Three cameras look out through a scrubber's plastic shell, whose wall is 5 mm, give or take, and slightly curved. No screws may show outside. Design what holds each camera housing from within; that makes 900 a year.

Measure inward from the shell's outer face, on the camera's axis. The opening is 112 × 36 with round ends. The housing enters from outside until its rim rests on the shell. Its flat back lies at 32, is 3 thick, and has two clearance holes 45 apart along the opening's length. Behind them, inside the housing, the camera has M3 threads 5 deep. A USB plug leaves through the middle of the back and needs 14 mm.

The camera weighs 72 g. The air inside is damp, and fitters work by feel, at arm's length.

If something spans the back of the housing and stands on the shell's inner face, the two M3 screws can pull the housing's rim inward against it. The wall is then gripped from both sides, and the same screws hold the camera.

That is a U of 1.5 mm stainless 304, laser cut, bent twice and tumbled, since fitters feel for its edges. It is 58 long, within the opening's straight sides. Its legs are 38 apart inside, so they land 1 mm beyond the 36 mm opening.

The legs end 5.3 in from the outer face, 0.3 short of the nominal wall, to allow for the curve. The web stands 1.5 behind the housing. Peelable shims go in that gap, and are thinned to suit the actual wall: with the legs touching it, they should be 0.1 thinner than the gap. Shims that filled it would take the screws' whole pull and leave the wall loose; with 0.1 to spare, the web bends a little and the legs grip. A thicker wall widens the gap, and a second shim on each screw, peeled likewise, makes up the difference.

Two 3.4 holes take the screws, and a 14 mm hole the plug.

The part in build123d (millimetres):

```python
"""Camera clamp. z = 0 is the shell's outer face on the camera's axis; z points outward, so depths are negative."""

from build123d import *

CUT = Mode.SUBTRACT
SIDES = (1, -1)  # right, left
CLEAR = {3: 3.4, 4: 4.5, 5: 5.5, 6: 6.6, 8: 9}  # ISO 273 clearance holes
BODY_WALL = 5
CAMERA_HOLE = (112, 36)


def rod(d, z0, z1, at=((0, 0),), mode=Mode.ADD):
    """A round boss or hole along z at each point or place."""
    with Locations(*at), Locations((0, 0, (z0 + z1) / 2)):
        Cylinder(d / 2, abs(z1 - z0), mode=mode)


def profile(corners):
    """A flat face through corners (u, v) or (u, v, radius)."""
    if sum(a[0] * b[1] - a[1] * b[0] for a, b in zip(corners, corners[1:] + corners[:1])) < 0:
        corners = corners[::-1]
    with BuildSketch() as outline:
        Polygon(*[c[:2] for c in corners], align=None)
        for u, v, radius in (c for c in corners if len(c) == 3):
            fillet(outline.vertices().sort_by_distance((u, v, 0))[0], radius)
    return outline.sketch


def folded(line, thick, radius):
    """The section of a sheet bent square along a line, with the metal to its left."""
    points = [Vector(*p) for p in line]
    ways = [(b - a).normalized() for a, b in zip(points, points[1:])]
    lefts = [Vector(-w.Y, w.X) * thick for w in ways]
    near, far = [line[0]], [tuple(points[0] + lefts[0])[:2]]
    for k, p in enumerate(points[1:-1]):
        outside = ways[k].cross(ways[k + 1]).Z > 0
        near.append((p.X, p.Y, radius + thick * outside))
        far.append((*tuple(p + lefts[k] + lefts[k + 1])[:2], radius + thick * (not outside)))
    return profile(near + [line[-1], tuple(points[-1] + lefts[-1])[:2]] + far[::-1])


HOUSING_DEPTH = 32
CAMERA_SCREWS_X = 22.5
CLAMP_SHEET = 1.5
CLAMP_GAP = 1.5
CLAMP_BACK = CLAMP_GAP + CLAMP_SHEET


def panel_clamp(hole, depth, half, screws_x, crown):
    """A stirrup behind a fitting; its legs bear on the inside of the body, and its shims are peeled to suit the wall."""
    span, back, foot = hole[1] / 2 + 1 + CLAMP_SHEET, -depth - CLAMP_BACK, -BODY_WALL - crown
    extrude(Plane.YZ * folded([(-span, foot), (-span, back), (span, back), (span, foot)], CLAMP_SHEET, CLAMP_SHEET), half, both=True)
    rod(CLEAR[3], back, -depth, [(s * screws_x, 0) for s in SIDES], CUT)


with BuildPart() as clamp:
    panel_clamp(CAMERA_HOLE, HOUSING_DEPTH, 29, CAMERA_SCREWS_X, 0.3)
    rod(14, -HOUSING_DEPTH - CLAMP_BACK, -HOUSING_DEPTH, mode=CUT)

result = clamp.part
```
